This is the upright spine of a reception robot, 100 a year. With its lower end as zero, it stands on a steel foot plate and carries a steel cap plate at 910 mm. Two steel arms join its front: one 60 wide and 40 high centred at 686 mm, and one 40 mm square at 875 mm. Three rear panels seat on a plane 30 mm behind the axis, each held by M4 screws 16 mm to either side of the middle, at heights of 248, 403, 558, 668, 733 and 888 mm. A guest may press down with 100 N at 431 mm ahead of the axis. Dead loads add 4 kg at 310 mm and 3 kg at 170 mm ahead. The foot's bolt heads leave a square of 80 mm.

Everything hangs off the front, so the column is a bending member: 43 N m from the guest and about 17 from the dead loads, 60 N m in all.

A square steel tube gives flat faces to weld the arms to and to seat the panels on. I take 60 x 60 x 2 mm in S235, sawn to 910 mm. Its back then lies on the panels' plane, and it stands well inside the foot's bolts. Between the rounded corners the flat is 52 mm wide, so the side walls of the 60 mm arm stand off the tube by 0.5 mm inside and 4 mm outside. Those two seams are filled as groove welds; the arm's top and bottom get plain fillets on the flat. Across a pair of panel holes the section modulus is about 7,300 mm³, so the stress is about 8 MPa. The guest's load moves the top by some 0.3 mm. Stiffness and fixing faces decide the size, not strength.

A 2 mm wall is too thin for a useful M4 thread. The twelve holes in the rear wall are therefore drilled 6 mm for blind rivet nuts. The tube is powder coated after welding, so the joints are covered too.

The part in build123d (millimetres):

```python
"""Column."""

from collections import namedtuple
from build123d import *

DECK_Z = 190
DECK_T = 6
DECK_TOP = DECK_Z + DECK_T
COLUMN, COLUMN_WALL, TUBE_R, COLUMN_TOP = 60, 2, 4, 1112
FOOT_T = 6
RIVET_NUT = (6, 4, 10)
PANEL_BOLTS = {"Knee panel": (450, 605), "Hip panel": (760, 870), "Chest panel": (935, 1090)}
PANEL_BOLT_X = 16
UP = (Align.CENTER, Align.CENTER, Align.MIN)


def facing(at, way, across=None):
    return Plane(at, x_dir=across, z_dir=way).location


def rod(d, length, places, mode=Mode.ADD):
    """A round boss, or a hole, from each place along its z."""
    with Locations(*places):
        Cylinder(d / 2, length, align=UP, mode=mode)


def bore(d, length, places):
    rod(d, length, places, Mode.SUBTRACT)


PITCH = {2: 0.4, 2.5: 0.45, 3: 0.5, 4: 0.7, 5: 0.8, 6: 1, 8: 1.25, 10: 1.5}
LEAD_IN = 0.5
Holes = namedtuple("Holes", "kind d points way depth blind lead_ins sink", defaults=(False, 0, 0))
Y = Vector(0, 1, 0)


def grid(dx, dy, x=0, y=0):
    return [(x + sx * dx / 2, y + sy * dy / 2) for sx in ((1, -1) if dx else (0,)) for sy in ((1, -1) if dy else (0,))]


def pilot(holes):
    """Diameter and full depth of the drill that goes first."""
    if holes.kind == "tap":
        return holes.d - PITCH[holes.d], holes.depth + 3 * PITCH[holes.d]
    if holes.kind == "ream":
        return (holes.d - 0.2, holes.depth + 1) if holes.d < 13 else (round(holes.d) - 0.5, holes.depth)
    return holes.d, holes.depth


def lead_in(d, mouths):
    with Locations(*mouths):
        Cone(d / 2 + LEAD_IN, d / 2 - LEAD_IN, 2 * LEAD_IN, align=UP, mode=Mode.SUBTRACT)


def drill(table):
    """Cuts a table of holes; blind ones end in the drill's point, one or both mouths may have a lead-in, and the first a countersink."""
    for holes in table:
        places = [facing(p, holes.way) for p in holes.points]
        bore(holes.d, holes.depth, places)
        for mouth in (Pos(), Pos(0, 0, holes.depth) * Rot(180, 0, 0))[:holes.lead_ins]:
            lead_in(holes.d, [place * mouth for place in places])
        if holes.sink:
            with Locations(*places):
                Cone(holes.sink / 2, 0, holes.sink / 2, align=UP, mode=Mode.SUBTRACT)
        if holes.blind:
            d, depth = pilot(holes)
            bore(d, depth, places)
            with Locations(*[place * Pos(0, 0, depth) for place in places]):
                Cone(d / 2, 0, 0.3 * d, align=UP, mode=Mode.SUBTRACT)


def tube_section(wide, high):
    with BuildSketch() as section:
        RectangleRounded(wide, high, TUBE_R)
        RectangleRounded(wide - 2 * COLUMN_WALL, high - 2 * COLUMN_WALL, TUBE_R - COLUMN_WALL, mode=Mode.SUBTRACT)
    return section.sketch


COLUMN_LOW = DECK_TOP + FOOT_T
PANEL_SCREWS = [p for heights in PANEL_BOLTS.values() for z in heights for p in grid(2 * PANEL_BOLT_X, 0, y=z)]
COLUMN_HOLES = [Holes("drill", RIVET_NUT[0], [(x, COLUMN / 2, z - COLUMN_LOW) for x, z in PANEL_SCREWS], -Y, COLUMN_WALL)]

with BuildPart() as column:
    extrude(tube_section(COLUMN, COLUMN), amount=COLUMN_TOP - COLUMN_LOW)
    drill(COLUMN_HOLES)

result = column.part
```
